Please design the shaft that works all three poles of a circuit breaker. It swings 42° and back, for 20,000 operations.

Positions are in x from the middle; angles rise from the rearward horizontal. Four ball bearings of 25 mm bore sit at x = ±54 and ±184. Six cranks, 16 mm wide and bored 25 mm, are each held by an 8 mm spring pin:

- x = ±210, pin at 128°
- x = 0, pin at 98.5°
- x = −104, 34 and 84.5, pins at 249°

The cranks and bearings are already in the frame, so the shaft must slide through them all from one side. The side walls stand at x = ±280, each with a 48 mm hole in line with the shaft, through which it can go in.

Peak torque is about 160 N m. Each outer crank also pulls with about 1.8 kN. Indoor, dry; 2,000 a year.

Since the shaft passes through every hub and bearing from one side, it can have no shoulder. I make it one diameter, 24.98 mm, over its full 460 mm, a sliding fit in bores of 25 mm. Chamfers of 1 mm lead it in.

The six cross holes of 8 mm set the phase of the cranks, so they are drilled at their given angles from one setting. They are also the weak sections. One hole cuts the torsional modulus from 3,060 to about 2,230 mm³, and 160 N m then gives about 72 MPa before the local peak at the hole's edge.

The outer cranks overhang their bearings by 26 mm. That bends the shaft with 1,800 N × 26 mm = 47 N m, about 31 MPa in the full section.

C45 leaves room for those peaks under repeated load. The bar is faced on the lathe, cross-drilled, ground centreless to size and blackened against rust.

The model, in OpenSCAD:

```openscad
// Main shaft.

$fn = 96;

POLE_XS = [-210, 0, 210];
SHAFT_D = 25;
SHAFT_JOURNAL = SHAFT_D - 0.02;
CRANK_ANGLE = 218;
STROKE = 42;
ARM_ANGLE = 180 - STROKE / 2;
OPENING_ARM_X = -104;
BUFFER_X = 84.5;
ROLLER_ARM_X = 34;
DRIVE_ARM_XS = [OPENING_ARM_X, BUFFER_X, ROLLER_ARM_X];

CENTRE_PIN = (CRANK_ANGLE + ARM_ANGLE) / 2 - 90;
MAIN_PINS = [
    for (x = [POLE_XS[0], POLE_XS[2]]) [x, CRANK_ANGLE - 90],
    [0, CENTRE_PIN],
    for (x = DRIVE_ARM_XS) [x, ARM_ANGLE + 90]
];

// A shaft along x from -end to end, chamfered at both ends.
module shaft(d, end, edge) {
    rotate([0, 90, 0])
        rotate_extrude()
            polygon([
                [0, -end],
                [d / 2 - edge, -end],
                [d / 2, -end + edge],
                [d / 2, end - edge],
                [d / 2 - edge, end],
                [0, end]
            ]);
}

module cross_hole(d, angle, x = 0, reach = 40) {
    translate([x, 0, 0])
        rotate([angle - 90, 0, 0])
            cylinder(d = d, h = 2 * reach, center = true);
}

module pin_holes(d, pins) {
    for (pin = pins)
        cross_hole(d, pin[1], pin[0]);
}

difference() {
    shaft(SHAFT_JOURNAL, POLE_XS[2] + 20, edge = 1);
    pin_holes(8, MAIN_PINS);
}
```
